A survey aircraft without a tail or wheels has a body split level at its chord plane. This part is the lower half: it holds the equipment and slides over grass at each landing. x runs forward from near the tail, y from the centre line, z up from the split.

- Outer skin: 794 mm long and 75 deep at the centre; at the side ribs (y = ±198) 448 long and 22 deep, with a trailing edge 4 mm thick.
- Tubes across the body at z = 0: 12 mm at x = 340, 10 mm at x = 255.
- Motor bulkhead, 6 mm thick from x = 50: a 70 mm disc with a 96 x 10 mm bar, centred on z = 0. Cooling air leaves through its holes; on its front, 25 mm from the centre, lie the flanges of four blind nuts, 9 mm across and 0.8 thick.
- Equipment tray, 3 mm thick, underside at z = -32; it brings 80 N near x = 385. Under it, four screw ends with nuts reach z = -37 at x = 438 and 502, y = -12 and -48, and two straps 1 mm thick pass at x = 405 and 568.
- Camera there, lens 22 mm across and reaching z = -49, looking down through a 46 mm pane.
- Thrown by one hand near x = 360.
- Above the split: the upper body and, at each side, a loose shoulder cover, held by a pair of 8 x 3 mm magnets at x = 538, y = ±152.
- Under each cover a wing screw, turned by hand: head 16 mm across at x = 492, z = 8, between y = ±182.5 and ±192.
- The ribs' collars round the tubes, 16 and 14 mm across, reach in to y = ±192.
- A servo connector behind each rib at x = 223, z = -4, with a flange of 26 x 7 mm; its lead runs to the bay.
- Arming switch, 16 mm across and 10 long, from y = 92 at x = 640, z = -8.1; it is pressed from the left.
- Cooling air must enter.
- 2,000 a year.

The part must be light, take knocks and hold many things in place, so I mould it in EPO bead foam in a steam chest. One tool then forms the skin, the bay and every seat.

The belly is cut flat at z = -68 to slide on. The camera's pane sits 5 mm inside that face, out of the grass. The bay's floor at -32 carries the tray, and a well down to -50 clears the lens, the screw ends and the straps and still leaves 18 mm of foam over the flat of the belly. Bay walls lean 12° so that the core draws easily.

Tubes and bulkhead lie half in this part, in channels open at the split. Seven pegs, 14 mm across and 8 high, locate the parts above. At the rear corners this half takes the full depth, since a split there would leave two edges only 2 mm thick.

Two finger pockets, 22 mm deep, flank the centre of gravity for the throw. Air enters by a scoop under the nose, over a sill.

CAD program (build123d, mm):

```python
"""Lower body."""

import math
from bisect import bisect
from functools import cache
from build123d import *

BELLY = 68  # the flat of the belly under the chord plane
ROOT = 200  # half the width between the wing joints
EDGE = 2  # half the trailing edge
DRAFT = 2
GLUE = 0.05  # bond line
SEAM = 0.5  # play between the full-depth rear corners and the part above
BODY_ROWS = [
    (0, 790, -4, 92, 74, 38, 40, 3),
    (35, 779, 1, 89, 73, 38, 40, 3),
    (70, 743, 25, 78, 66, 37, 39, 3),
    (100, 680, 50, 62, 53, 35, 38, 3),
    (130, 606, 67, 47, 37, 31, 36, 3),
    (165, 554, 77, 36, 25, 28, 34, 2.5),
    (ROOT, 528, 80, 32, 21, 27, 33, EDGE),
]
BOSS_HIGH, BOSS_WIDE = 37, 42  # the tail boss swells out of the trailing edge
BODY_STEP = 10
MAGNET = (8, 3)  # diameter and thickness of the magnets under the shoulder covers
SHOULDER_MAGNET, SHOULDER_PEG = (538, 152), (514, 154)
SCOOP_AT, SCOOP_D = (548, 173), 28  # under the cover's nose, for a fingertip
CORNER = [(30, 138), (208, 138), (208, 230), (30, 230)]  # plan of the lower body's full-depth rear corner
PANEL_R = 14
BAY = [(728, 38), (690, 66), (590, 98), (520, 112), (350, 112), (230, 98), (150, 62), (95, 36)]  # left half of the bay's plan
BAY_DRAFT, BAY_R, FLOOR = 12, 22, -32
WELL, WELL_R, WELL_FLOOR = [(595, 74), (424, 74), (424, 28), (352, 28)], 10, -50  # left half of its plan
PEGS = [(760, 0), (420, 150), (420, -150), (165, 105), (165, -105)]
PEG_D, PEG_H, PEG_DRAFT = 14, 8, 10
CAMERA_X, WINDOW_D = 385, 36
PANE_D = 46
PANE_SEAT = -61
INLET_X, INLET_HALF, INLET_ROOF, INLET_SILL = 732, 26, -14, -28  # cooling air, under the nose and 40 above the ground
HOLD_X, HOLD_Y, HOLD, HOLD_ROOF = 368, 52, (74, 26), -46  # two finger pockets for the throw, beside the centre of gravity
BULKHEAD_X, BULKHEAD_R, BULKHEAD_EAR, PLY = 50, 35, (96, 10), 3
DUCT_R, THROAT_R, DUCT_END = 30.5, 27, 108  # ahead of the bulkhead the duct narrows, and shuts the blind nuts in
NUT_FLANGE = (9, 0.8)
JOINERS = [(340, 12, 900), (255, 10, 800)]  # x, diameter, length
TUBE_PLAY = 0.2
RIB, RIB_BOSS, COLLAR_OVER = 2, 8, 4  # plate, plate with boss, collar over the joiner's diameter
LOCK_X = 492
LOCK_DISH, LOCK_DISH_Y, LOCK_DISH_DEEP = 42, 163, 6  # room for a fingertip on each side of the wing screw's head
LEAD_X = 223
GROOVE = 4
GROOVE_Z = -2
PLUG_FLANGE = (26, 4, 7)
PLUG_ROOM = 0.5
PLUG_Z = GROOVE_Z - GROOVE / 2
SWITCH_AT, SWITCH, SWITCH_WELL_D = (640, 92, -8.1), (16, 10), 22  # in the left cheek: seen and pressed from the side, as the aircraft lies


def between(rows, y):
    """The row at y on the fair curve through all rows, which is level at the centre line."""
    ys = [r[0] for r in rows]
    k = min(max(bisect(ys, y) - 1, 0), len(rows) - 2)
    steps = [b - a for a, b in zip(ys, ys[1:])]
    t, found = (y - ys[k]) / steps[k], []
    for column in list(zip(*rows))[1:]:
        rates = [(b - a) / h for a, b, h in zip(column, column[1:], steps)]
        slopes = [0.0] * len(rows)
        for _ in range(40):
            slopes[0] = (3 * rates[0] - slopes[1]) / 2 if ys[0] else 0
            for i, (g, h) in enumerate(zip(steps, steps[1:]), 1):
                slopes[i] = (h * (3 * rates[i - 1] - slopes[i - 1]) + g * (3 * rates[i] - slopes[i + 1])) / (2 * (g + h))
            slopes[-1] = (3 * rates[-1] - slopes[-2]) / 2
        found.append(column[k] + steps[k] * t * (rates[k] + (1 - t) * ((1 - t) * (slopes[k] - rates[k]) - t * (slopes[k + 1] - rates[k]))))
    return found


def tan(degrees):
    return math.tan(math.radians(degrees))


def ordinate(t, height, crest, edge, boss=0):
    """Height of the skin over the chord at the fraction t of it."""
    return height * math.sqrt(100 * t / crest) * (100 * (1 - t) / (100 - crest)) ** ((100 - crest) / crest / 2) + edge * t + boss * t**8


def chord_height(x, nose, tail, washout):
    """Washout turns a section about its 30% line."""
    return (nose - 0.3 * (nose - tail) - x) * tan(washout)


def aerofoil(y, nose, tail, above, below, crest_above, crest_below, washout=0, rise=0, cant=0, edge=EDGE, boss=0):
    """A reflexed section with a blunt, slightly crowned trailing edge."""
    up = Vector(0, -math.sin(math.radians(cant)), math.cos(math.radians(cant)))

    def point(t, height):
        x = nose - t * (nose - tail)
        return Vector(x, y, rise + chord_height(x, nose, tail, washout)) + up * height

    fractions = [(1 - math.cos(math.radians(9 * k))) / (1 - math.cos(math.radians(144))) for k in range(17)]
    top = [point(t, ordinate(t, above, crest_above, edge, boss)) for t in fractions]
    bottom = [point(t, -ordinate(t, below, crest_below, edge, boss)) for t in fractions]
    skin = Edge.make_spline(top[::-1] + bottom[1:], parameters=list(range(33)))
    back = Edge.make_spline([bottom[-1], point(1, 0) - Vector(0.06 * (edge + boss), 0, 0), top[-1]], parameters=[0, 1, 2])
    return Wire([skin, back])


@cache
def body_skin():
    sections = []
    for y in range(-ROOT, ROOT + 1, BODY_STEP):
        *row, edge = between(BODY_ROWS, abs(y))
        bell = (y / BOSS_WIDE) ** 2
        sections.append(aerofoil(y, *row, edge=edge, boss=BOSS_HIGH * math.exp(-bell * (1 + bell) / 2)))
    return Solid.make_loft(sections)


def rectangle(x0, x1, y0, y1):
    return [(x0, y0), (x1, y0), (x1, y1), (x0, y1)]


def both_sides(half):
    return half + [(x, -y) for x, y in half[::-1]]


def pair(solid):
    return [solid, mirror(solid, Plane.XZ, mode=Mode.PRIVATE)]


def plan(points, corner=0, grow=0):
    """A polygon with round corners, grown all round."""
    area = sum(a[0] * b[1] - b[0] * a[1] for a, b in zip(points, points[1:] + points[:1]))
    with BuildSketch() as outline:
        Polygon(*(points if area > 0 else points[::-1]), align=None)
        if corner:
            fillet(outline.vertices(), corner)
        if grow:
            offset(amount=grow, kind=Kind.INTERSECTION)
    return outline.sketch.face()


def disc(x, y, d):
    return Pos(x, y) * Face(Wire.make_circle(d / 2))


def drafted(outline, z0, z1, draft=DRAFT):
    """The outline at z0, narrowing toward z1."""
    with BuildPart() as prism:
        extrude(outline, abs(z1 - z0), taper=draft)
        if z1 < z0:
            mirror(about=Plane.XY, mode=Mode.REPLACE)
    return prism.part.solid().translate((0, 0, z0))


def slab(x0, x1, y0, y1, z0, z1):
    return Solid.make_box(x1 - x0, y1 - y0, z1 - z0, Plane((x0, y0, z0)))


def rod(d, start, way, length):
    return Solid.make_cylinder(d / 2, length, Plane(start, z_dir=way))


def trough(x, z, d, mouth, y0, y1):
    """A groove along y with a round floor about x and z, which widens toward the height of its mouth."""
    r, flare = d / 2, abs(mouth - z) * tan(DRAFT)
    with BuildPart() as groove:
        with BuildSketch(Plane.XZ.offset(-y0)):
            with BuildLine():
                Polyline((x - r, z), (x - r - flare, mouth), (x + r + flare, mouth), (x + r, z))
                ThreePointArc((x + r, z), (x, z - math.copysign(r, mouth - z)), (x - r, z))
            make_face()
        extrude(amount=y1 - y0, dir=(0, 1, 0))
    return groove.part


def corner_prism(grow=0):
    return drafted(plan(CORNER, PANEL_R, grow), -1, 50)


def lock_dish():
    return drafted(plan(rectangle(LOCK_X - LOCK_DISH / 2, LOCK_X + LOCK_DISH / 2, LOCK_DISH_Y, ROOT + 10), 8), 0, -LOCK_DISH_DEEP, BAY_DRAFT)


def bulkhead_plan(grow=0):
    with BuildSketch() as outline:
        Circle(BULKHEAD_R + grow)
        Rectangle(BULKHEAD_EAR[0] + 2 * grow, BULKHEAD_EAR[1] + 2 * grow)
    return outline.sketch.face()


def split_channels():
    """Seats and ways that lie half in the lower body and half in the upper."""
    slot = Solid.extrude(Plane.YZ.offset(BULKHEAD_X) * bulkhead_plan(GLUE), (2 * PLY, 0, 0))
    nuts_end = BULKHEAD_X + 2 * PLY + NUT_FLANGE[1] + 0.2
    ways = [slot, *[rod(2 * r, (-20, 0, 0), (1, 0, 0), end + 20) for r, end in ((DUCT_R, nuts_end), (THROAT_R, DUCT_END))]]
    for x, d, _ in JOINERS:
        ways.append(rod(d + TUBE_PLAY, (x, -ROOT, 0), (0, 1, 0), 2 * ROOT))
        ways += pair(rod(d + COLLAR_OVER + TUBE_PLAY, (x, ROOT - RIB_BOSS, 0), (0, 1, 0), RIB_BOSS))
    return ways


def magnet_seat(x, y, z, way):
    return rod(MAGNET[0] + 2 * GLUE, (x, y, z - way), (0, 0, way), MAGNET[1] + 1)


def peg(x, y, grow=0):
    return drafted(disc(x, y, PEG_D + 2 * grow), 0, PEG_H + 5 * grow, PEG_DRAFT)


def point(frame, *xyz):
    return (frame * Pos(*xyz)).position


def belly_openings():
    """The camera's window with its pane's seat, the finger pockets, the scoops under the shoulder covers and the one for cooling air."""
    window = drafted(disc(CAMERA_X, 0, WINDOW_D), PANE_SEAT, WELL_FLOOR, 6)
    pane_seat = drafted(disc(CAMERA_X, 0, PANE_D + 2), -BELLY - 1, PANE_SEAT, 6)
    hold = drafted(plan(rectangle(HOLD_X - HOLD[0] / 2, HOLD_X + HOLD[0] / 2, HOLD_Y - HOLD[1] / 2, HOLD_Y + HOLD[1] / 2), 11), -BELLY - 1, HOLD_ROOF, 6)
    cover_scoop = drafted(disc(*SCOOP_AT, SCOOP_D), -20, 1, 6)
    air_scoop = drafted(plan(rectangle(INLET_X, 810, -INLET_HALF, INLET_HALF), 4), WELL_FLOOR, INLET_ROOF, 4)
    return [window, pane_seat, *pair(hold), *pair(cover_scoop), air_scoop]


def lower_bay():
    """The bay, the well under its tray, and the way from the air scoop over a sill."""
    bay = drafted(plan(both_sides(BAY), BAY_R), 0, FLOOR, BAY_DRAFT)
    well = drafted(plan(both_sides(WELL), WELL_R), FLOOR, WELL_FLOOR, BAY_DRAFT)
    air_way = drafted(plan(rectangle(INLET_X - 30, INLET_X + 7, 6 - INLET_HALF, INLET_HALF - 6)), 0, INLET_SILL, 4)
    return [bay, well, air_way]


def switch_ways():
    """The lead's way, the switch's seat, whose shoulder takes the push, and the finger's well."""
    x, y, z = SWITCH_AT
    d, long = SWITCH
    return [trough(x, z, d / 2, 1, y - 25, y), trough(x, z, d + 2 * GLUE, 1, y, y + long), trough(x, z, SWITCH_WELL_D, 1, y + long, y + 40)]


def lead_way():
    half = PLUG_FLANGE[0] / 2 + PLUG_ROOM
    return slab(LEAD_X - half, LEAD_X + half, -ROOT, ROOT, PLUG_Z - PLUG_FLANGE[2] / 2 - PLUG_ROOM, 1)


@cache
def make_lower_body():
    with BuildPart() as body:
        add(slab(-20, 800, RIB - ROOT, ROOT - RIB, -BELLY, 0))
        add(pair(corner_prism(-SEAM)))
        add(slab(-20, 800, RIB - ROOT, ROOT - RIB, -BELLY, 60), mode=Mode.INTERSECT)
        add(body_skin(), mode=Mode.INTERSECT)
        for way in lower_bay() + belly_openings() + split_channels() + switch_ways() + pair(lock_dish()):
            add(way, mode=Mode.SUBTRACT)
        add(lead_way(), mode=Mode.SUBTRACT)
        add(pair(magnet_seat(*SHOULDER_MAGNET, 0, -1)), mode=Mode.SUBTRACT)
        add([peg(*at) for at in PEGS] + pair(peg(*SHOULDER_PEG)))
    return body.part


result = make_lower_body()
```
